Inside a robot's wrist, a drive shaft with an overhung bevel gear needs two bearings deep in a cast neck. Your part carries them. Zero is the neck's machined seat face; depths go inward.

The neck offers a bore of 84 mm, 52 deep, then a rough cored space that starts about 81 wide and opens to 92 at 61 deep. Four M6 threads lie on a 98 mm circle at 45°, in a recess 114 across. A reducer's face sits 10.5 mm outside the seat.

The bearings are 35 x 62 x 14, at depths 71.5 to 85.5 and 156.5 to 170.5. They must take thrust both ways. A 38 x 65 x 8 lip seal lies at 61.5 to 69.5. The gear pushes sideways with 0.93 kN at a depth of about 190.

Grease must not pass the part, inside or out. 200 a year.

Both bearing seats have to line up, and the deeper one can't be reached well in the casting. So they are bored in one turned C45 sleeve, which slides in from the neck's open end and centres in the 84 mm bore.

Beyond that bore the sleeve is 76 mm outside and stands free for about 120 mm. The gear's push bends it with 0.93 kN x 140 mm = 130 N m, which is 7 MPa where the bore is widest.

One spot is too tight. At 52 deep the cone from 84 down to 76 is still 79 wide, which leaves 1 mm all round to the rough edge of 81. A core that sits 1 mm off can touch the cone and keep the flange from its seat. The cone must move 3 mm toward the flange; the sleeve is then 76 wide at that edge and has 2.5 mm all round.

Between the bearings the bore narrows to 56. The two shoulders face outward, so each bearing takes the thrust in one direction and no circlip is needed.

A 65 mm seat takes the lip seal, with a cone to lead it in. Outside, a groove with an 80 mm floor squeezes a 2.65 mm O-ring to about 2. The flange is 112 across and 10 thick; its M6 heads are sunk, and 0.5 mm is left to the reducer.

CAD program (CadQuery, mm):

```python
"""Bearing sleeve, along z. The neck's seat face lies at z = 221.5, and depths go from there toward -z."""

import cadquery as cq

PLAY = 0.04
CLEARANCE = 6.6
COUNTERBORE = (11, 6.5)
BEARING_D, BEARING_WIDTH = 62, 14
SLEEVE_D, SLEEVE_FLANGE, SLEEVE_BEARINGS = 84, (112, 10), (51, 136)
SLEEVE_SEAT = 221.5


def slip(d):
    """The radius of a shaft that slides into a bore of this size."""
    return (d - PLAY) / 2


SLEEVE_END = SLEEVE_BEARINGS[1] + BEARING_WIDTH
SLEEVE_SEAL_X, SLEEVE_RING_X = SLEEVE_END + 2, 200  # its lip seal, and the O-ring round it
SLEEVE_BACK, SLEEVE_SEAT_R = SLEEVE_SEAT + SLEEVE_FLANGE[1], BEARING_D / 2
FLANGE_R = SLEEVE_FLANGE[0] / 2

# Half section (r, z), with its chamfers
profile = [
    (SLEEVE_SEAT_R, SLEEVE_BEARINGS[0] + 0.5),
    (SLEEVE_SEAT_R + 0.5, SLEEVE_BEARINGS[0]),
    (38 - 1, SLEEVE_BEARINGS[0]),
    (38, SLEEVE_BEARINGS[0] + 1),
    (38, 168),
    (slip(SLEEVE_D), 172),
    (slip(SLEEVE_D), SLEEVE_SEAT),
    (FLANGE_R - 0.5, SLEEVE_SEAT),
    (FLANGE_R, SLEEVE_SEAT + 0.5),
    (FLANGE_R, SLEEVE_BACK - 0.5),
    (FLANGE_R - 0.5, SLEEVE_BACK),
    (33 + 1, SLEEVE_BACK),
    (33, SLEEVE_BACK - 1),
    (33, SLEEVE_SEAL_X + 12),
    (32.5, SLEEVE_SEAL_X + 9),
    (32.5, SLEEVE_SEAL_X),
    (SLEEVE_SEAT_R + 0.5, SLEEVE_SEAL_X),
    (SLEEVE_SEAT_R, SLEEVE_SEAL_X - 0.5),
    (SLEEVE_SEAT_R, SLEEVE_BEARINGS[1]),
    (28, SLEEVE_BEARINGS[1]),
    (28, SLEEVE_BEARINGS[0] + 14),
    (SLEEVE_SEAT_R, SLEEVE_BEARINGS[0] + 14),
]
sleeve = cq.Workplane("XZ").polyline(profile).close().revolve(360, (0, 0, 0), (0, 1, 0))

# O-ring groove
groove = (
    cq.Workplane("XY", origin=(0, 0, SLEEVE_RING_X - 1.8))
    .circle(SLEEVE_D / 2 + 1)
    .circle((SLEEVE_D - 4) / 2)
    .extrude(3.6)
)
sleeve = sleeve.cut(groove)

# Counterbored screw holes in the flange
result = (
    sleeve.faces(">Z")
    .workplane(origin=(0, 0, SLEEVE_BACK))
    .polarArray(98 / 2, 45, 360, 4)
    .cboreHole(CLEARANCE, *COUNTERBORE, depth=SLEEVE_FLANGE[1] + 0.5)
)
```
